Inside the hot lid of a laboratory instrument this part carries an adjusting nut that pushes up on it with as much as 180 N, and passes the force to two hook arms; 2,400 are needed a year. From the nut's axis and the face it pushes on (x across, y to the front): the nut's barrel is 13.9 mm and its flange 18 mm; the hook arms pivot on M4 shoulder screws at y = -5, 16 mm down, with inner faces at x = ±83.3; a lifting lever pivots on M4 screws at y = -68, 17 mm down, with the inner faces of its arms at x = ±46; a hinge leaf bolts below with M4 screws at (±22, -65), and the cover above with 3.5 mm tapping screws at (±67, -50) and (±67, -4). An 8 mm spring passes through at (64, -29), a screwdriver must reach up at (±25, -47), and a moving bar with 27 mm wide forks needs guiding at both sides.

The 180 N acts in the middle and leaves through hooks about 84 mm to each side, so the part is a beam. In 3 mm stainless, the section beside the nut's hole is 64 mm wide, not counting the tongue at the back, which lies off the line between the hooks: 90 x 84.3 / 96 = 79 MPa. At 2 mm it would reach about 178 MPa, close to yield, and bend more than three times as far.

It is one laser-cut blank with four bent lugs, so every pivot is located from the same sheet. Two side ears, 26 mm wide, carry the hook pivots, and their edges guide the bar's forks with 1 mm of play. Two narrower lugs at the back carry the lever. All four are tapped M4.

The nut's hole is reamed to 14 mm as its bearing. Clearance holes of 4.5 mm take the hinge and cover screws, a 13 mm hole clears the spring and two of 8 mm admit the screwdriver. Stainless needs no coating that the turning nut would wear off.

The part in build123d (millimetres):

```python
"""Lid frame. The nut's axis is at x = y = 0, and the face it pushes on is at z = 199."""

import math
from build123d import *

THICK = 3
M4 = 4
M4_CLEAR = 4.5


def pair(a, b):
    return [(-a, b), (a, b)]


HINGE_W = 45.5
LEAF_SCREWS = pair(22, -65)
LID_FRAME_Z = 199
EAR_X = 82.8
EAR_W = 26
SHELL_SCREWS, LEVER_SCREWS = pair(67, -50) + pair(67, -4), pair(25, -47)
LEVER_AT = (-68, 182)
LATCH_AT = (-5, 183)
LATCH_SPRING_AT = (64, -29)
NUT_D = 14
CUT = Mode.SUBTRACT
STANDING = (Align.CENTER, Align.CENTER, Align.MIN)


def at_x(x):
    """Sketch plane in y and z; it extrudes toward +x."""
    return Plane.YZ.offset(x)


def at_y(y):
    """Sketch plane in x and z; it extrudes toward -y."""
    return Plane.XZ.offset(-y)


def at_z(z):
    return Plane.XY.offset(z)


def mirrored(half):
    """A symmetric run of points from its right half."""
    return [(-a, b) for a, b in reversed(half)] + half


def pad(plane, size, depth, at=((0, 0),), r=0, taper=0, both=False, mode=Mode.ADD):
    """Sketches rectangles, with corners of radius r, and extrudes them."""
    with BuildSketch(plane) as sketch:
        with Locations(*at):
            if 2 * r == min(size):
                SlotOverall(max(size), min(size), rotation=90 * (size[1] > size[0]))
            elif r:
                RectangleRounded(*size, r)
            else:
                Rectangle(*size)
    extrude(sketch.sketch, depth, dir=plane.z_dir, taper=taper, both=both, mode=mode)


def span(plane, u, v, depth, **more):
    """A pad from u[0] to u[1] and from v[0] to v[1]."""
    pad(plane, (u[1] - u[0], v[1] - v[0]), depth, [(sum(u) / 2, sum(v) / 2)], **more)


def posts(plane, points, d, depth, taper=0, mode=Mode.ADD):
    """Round bosses that stand on a plane and narrow away from it."""
    tip = d / 2 - abs(depth) * math.tan(math.radians(taper))
    with Locations(*[plane.location * Pos(*p) * Rot(180 * (depth < 0), 0, 0) for p in points]):
        if taper:
            Cone(d / 2, tip, abs(depth), align=STANDING, mode=mode)
        else:
            Cylinder(d / 2, abs(depth), align=STANDING, mode=mode)


def holes(plane, points, d, depth, taper=0):
    posts(plane, points, d, depth, taper, CUT)


def bent(plane, middle, t, width, radius=None, both=False):
    """Sheet of thickness t, bent along its middle line with an inside radius of t."""
    with BuildSketch(plane) as section:
        with BuildLine():
            path = FilletPolyline(*middle, radius=(radius or t) + t / 2, mode=Mode.PRIVATE)
            faces = [path.wire().offset_2d(t / 2, side=side, closed=False) for side in (Side.LEFT, Side.RIGHT)]
            add(faces)
            for end in (middle[0], middle[-1]):
                Line(*[face.vertices().sort_by_distance(end)[0] for face in faces])
        make_face()
    extrude(section.sketch, width, dir=plane.z_dir, both=both)


mid, ear, lug = LID_FRAME_Z + THICK / 2, EAR_X - THICK / 2, HINGE_W - THICK / 2
under = at_z(LID_FRAME_Z)
with BuildPart() as frame:
    span(under, (-75, 75), (-58, 20), THICK, r=3)
    span(under, (-38, 38), (LEVER_AT[0] - 6, -50), THICK)
    bent(at_y(0), mirrored([(ear, mid), (ear, 176)]), THICK, EAR_W / 2, both=True)
    bent(at_y(LEVER_AT[0]), mirrored([(lug, mid), (lug, 176)]), THICK, 6, both=True)
    holes(under, [(0, 0)], NUT_D, THICK)
    holes(under, LEAF_SCREWS + SHELL_SCREWS, M4_CLEAR, THICK)
    holes(under, LEVER_SCREWS, 8, THICK)
    holes(under, [LATCH_SPRING_AT], 13, THICK)
    holes(at_x(-EAR_X), [LATCH_AT, LEVER_AT], M4, 2 * EAR_X)

result = frame.part
```
